Eight free rollers at 45 degrees make up the rim of a 480 mm vehicle wheel, and their running surface is wanted: 640 a year. Each turns on a steel tube 52 mm across and 246 long, whose axis passes 186 mm from the wheel's at its middle. The wheel carries up to 20.6 kN at walking pace on rough, oily concrete, at times on one roller alone. Together the rollers should run as nearly as possible like a round wheel. The wheel's other parts stay out of the way for 125 mm either side of the roller's middle.

Oil and 20.6 kN on one roller rule out soft natural rubber. I choose polyurethane rubber of 95 Shore A, moulded hot onto the blasted and primed tube, because the bond has to carry the full drive force.

The wheel's radius less 186 mm gives a radius of 54 in the middle, so the tread is 28 mm thick there. Toward the ends it follows an arc down to a radius of 33, or 7 mm thick. That keeps the wheel's height within 3 mm as one roller hands over to the next, and eases the load off the thin ends. It is 244 long, 1 mm short of the tube at each end, with 2 mm rounded edges.

By estimate the full load squeezes it by 4 mm, about 14 per cent in the middle and more toward the ends. That is high for this material and needs a rolling test. The volume pays for a proper mould.

The model, in CadQuery:

```python
"""Roller tread. 95 Shore A. Its arc keeps the wheel round, and falls away at the ends, where the thinner tread may give less."""

import cadquery as cq

WHEEL_R = 240
ROLLER_CIRCLE, ROLLER_L, ROLLER_END_R, TREAD_EDGE = 186, 244, 33, 2  # the rollers hand over 99 from their middles
CORE_D = 52
CORE_L = 246
ROLLER_R = WHEEL_R - ROLLER_CIRCLE


def barrel():
    """A roller's outside, solid."""
    half = ROLLER_L / 2
    section = (
        cq.Sketch()
        .arc((ROLLER_END_R, -half), (ROLLER_R, 0), (ROLLER_END_R, half))
        .segment((ROLLER_END_R, half), (0, half))
        .segment((0, half), (0, -half))
        .segment((0, -half), (ROLLER_END_R, -half))
        .assemble()
        .vertices(">X")
        .fillet(TREAD_EDGE)
        .reset()
    )
    return cq.Workplane("XZ").placeSketch(section).revolve(360, (0, 0, 0), (0, 1, 0))


result = barrel().cut(cq.Workplane("XY").cylinder(CORE_L, CORE_D / 2))
```
